The mist basin of a disinfection robot needs a lid that brings air in and leads the mist out. The datum is the middle of the basin's rim, with y to the rear. The rim is 206 × 296 mm, its mouth 162 × 252, and M4 inserts sit at (±96, 0 and ±100) and (0, ±141). A 3 mm sponge gasket between must end up 1.6 mm thick. The mist leaves by an upright pipe, 75 mm outside and 70 inside, whose foot is 50.6 mm above the rim at (0, 49), sealed by a 75 × 3 O-ring. An 80 mm fan with holes 71.5 mm apart blows down at (0, -75). Grommets for 20 mm holes carry a valve outlet at (64, -18), a float switch at (-64, -18) and a lead at (-64, 108). Liquid stands 41 mm below the rim and splashes under the pipe. It is mildly oxidising. 1,000 a year.

Flange, cone, pipe socket and fan duct come out of one mould in PP, which the liquid does not attack.

Over the splashing area a cone narrows from 140 to 70 mm in a height of 46 mm. Its wall stands at about 53 degrees, so drops run back into the basin. Above it the socket holds the pipe with 0.2 mm of play a side. A step near its top leaves 2.4 mm for the 3 mm O-ring, a squeeze of a fifth.

The fan blows through a duct that reaches 22 mm down and ends about 21 mm above the liquid. It keeps splashes off the blades.

Round each screw a pad 1.6 mm high stops the flange, so the gasket's squeeze does not depend on the fitter. A lip reaches 6 mm down, 0.3 mm inside the mouth; it centres the hood and shields the gasket.

CAD program (build123d, mm):

```python
"""Hood. Origin in the middle of its underside, 1.6 mm above the basin's rim. The cone gathers the mist; the fan blows down the short duct, which keeps splashes off it."""

import math
from build123d import *

WALL = 3
DRAFT = 1  # degrees, on walls
RIB_DRAFT = 0.6  # degrees, on bosses and pilot holes
COLLAR_Y = 49
GROMMET_HOLE = 20
BASIN = (164, 254)
BASIN_ROUND = 27
BASIN_H = 102
BASIN_FLANGE = 19
HOOD_SCREWS = [(x, y) for x in (-96, 96) for y in (-100, 0, 100)] + [(0, -141), (0, 141)]
GASKET_FITTED = 1.6
HOOD_CONE_R, HOOD_CONE_H, SOCKET_H = 70, 46, 22
RISER_D = 75
RISER_WALL = 2.5
CORD = 3
CORD_FITTED = 2.4
FAN_Y = -75
FAN_PITCH = 71.5
FAN_BORE = 76.4
BAFFLE_H = 22
VALVE_AT = (64, -18)
FLOAT_AT = (-64, -18)
GLAND_AT = (-64, 108)
CLEAR = {2: 2.4, 2.2: 2.6, 2.9: 3.4, 3: 3.4, 3.5: 4, 4: 4.5, 4.2: 4.8, 5: 5.5, 6: 6.6}  # clearance holes by screw
PILOT = {2.2: 1.75, 2.9: 2.3, 3.5: 2.8, 4.2: 3.35}  # holes for screws that cut their own thread
UP = (Align.CENTER, Align.CENTER, Align.MIN)
CUT = Mode.SUBTRACT
SIDES = (-1, 1)


def tan(degrees):
    return math.tan(math.radians(degrees))


def grid(x_pitch, y_pitch, at=(0, 0)):
    return [(at[0] + i * x_pitch / 2, at[1] + j * y_pitch / 2) for i in SIDES for j in SIDES]


def outline(corners, plane=Plane.XY):
    """A polygon through (u, v), or (u, v, radius) where the corner is rounded."""
    with BuildSketch(plane) as sketch:
        Polygon(*[c[:2] for c in corners], align=None)
        for c in corners:
            if len(c) > 2:
                fillet(sketch.vertices().sort_by_distance((c[0], c[1], 0))[0], c[2])
    return sketch.sketch


def turned(corners):
    """The solid that an outline of (r, z) sweeps about z."""
    with BuildPart() as solid:
        revolve(outline(corners, Plane.XZ), Axis.Z)
    return solid.part


def post(d, z0, z1, draft=0, mode=Mode.ADD):
    """A round boss or hole at each current place: d across at z0, and narrowing by its draft towards z1."""
    ends = (d / 2, d / 2 - abs(z1 - z0) * tan(draft))
    with Locations((0, 0, min(z0, z1))):
        if draft:
            Cone(*(ends if z1 > z0 else ends[::-1]), abs(z1 - z0), align=UP, mode=mode)
        else:
            Cylinder(d / 2, abs(z1 - z0), align=UP, mode=mode)


def pilot(screw, z0, z1):
    """A moulded hole, open at z0, in which a screw cuts its own thread."""
    post(PILOT[screw], z0, z1, RIB_DRAFT, CUT)


def drill(places, d, z0, z1):
    with Locations(*places):
        post(d, z0, z1, mode=CUT)


def drafted(width, height, corner, plane, length, draft):
    """A rounded rectangle on a plane, drawn out along its normal and narrowing as it goes."""
    with BuildPart() as solid:
        with BuildSketch(plane):
            RectangleRounded(width, height, corner)
        extrude(amount=length, taper=draft)
    return solid.part


BASIN_MOUTH = [size + 2 * BASIN_H * tan(DRAFT) - 2 * WALL for size in BASIN]
BASIN_RIM = [size + 2 * BASIN_FLANGE + 2 * WALL for size in BASIN_MOUTH]
FAN_SCREWS = grid(FAN_PITCH, FAN_PITCH, (0, FAN_Y))
SOCKET_FLOOR = HOOD_CONE_H + WALL
SOCKET_TOP = SOCKET_FLOOR + SOCKET_H
CORD_SEAT = SOCKET_TOP - 2 * CORD

neck, socket, seat = RISER_D / 2 - RISER_WALL, RISER_D / 2 + 0.2, RISER_D / 2 + CORD_FITTED
with BuildPart() as hood:
    with BuildSketch():
        RectangleRounded(*BASIN_RIM, BASIN_ROUND + BASIN_FLANGE)
    extrude(amount=WALL)
    rim = Plane((0, 0, 0), x_dir=(1, 0, 0), z_dir=(0, 0, -1))
    add(drafted(BASIN_MOUTH[0] - 0.6, BASIN_MOUTH[1] - 0.6, BASIN_ROUND - 1.5, rim, 2 * WALL, 2 * DRAFT))
    add(drafted(BASIN_MOUTH[0] - 5, BASIN_MOUTH[1] - 5, BASIN_ROUND - 3.7, rim, 2 * WALL, -DRAFT), mode=CUT)
    with Locations((0, COLLAR_Y)):
        post(2 * HOOD_CONE_R, 0, WALL, mode=CUT)
        add(turned([(HOOD_CONE_R, 0), (HOOD_CONE_R + 4, 0), (HOOD_CONE_R + 2, WALL), (seat + 2.3, HOOD_CONE_H - 5), (seat + 1.8, SOCKET_TOP), (seat + 0.1, SOCKET_TOP), (seat, CORD_SEAT),
                    (socket + 0.2, CORD_SEAT), (socket, SOCKET_FLOOR), (neck, SOCKET_FLOOR), (neck, HOOD_CONE_H)]))
    with Locations((0, FAN_Y)):
        post(FAN_BORE + 5, 0, -BAFFLE_H, DRAFT)
        post(FAN_BORE, WALL, -BAFFLE_H, DRAFT, CUT)
    with Locations(*FAN_SCREWS):
        post(7, 0, -7, RIB_DRAFT)
        pilot(3.5, WALL, -5)
    with Locations(*HOOD_SCREWS):  # these stop the squeeze on the gasket
        post(8, 0, -GASKET_FITTED)
    drill(HOOD_SCREWS, CLEAR[4], -GASKET_FITTED, WALL)
    drill([VALVE_AT, FLOAT_AT, GLAND_AT], GROMMET_HOLE, 0, WALL)  # the lead's plug passes the last

result = hood.part
```
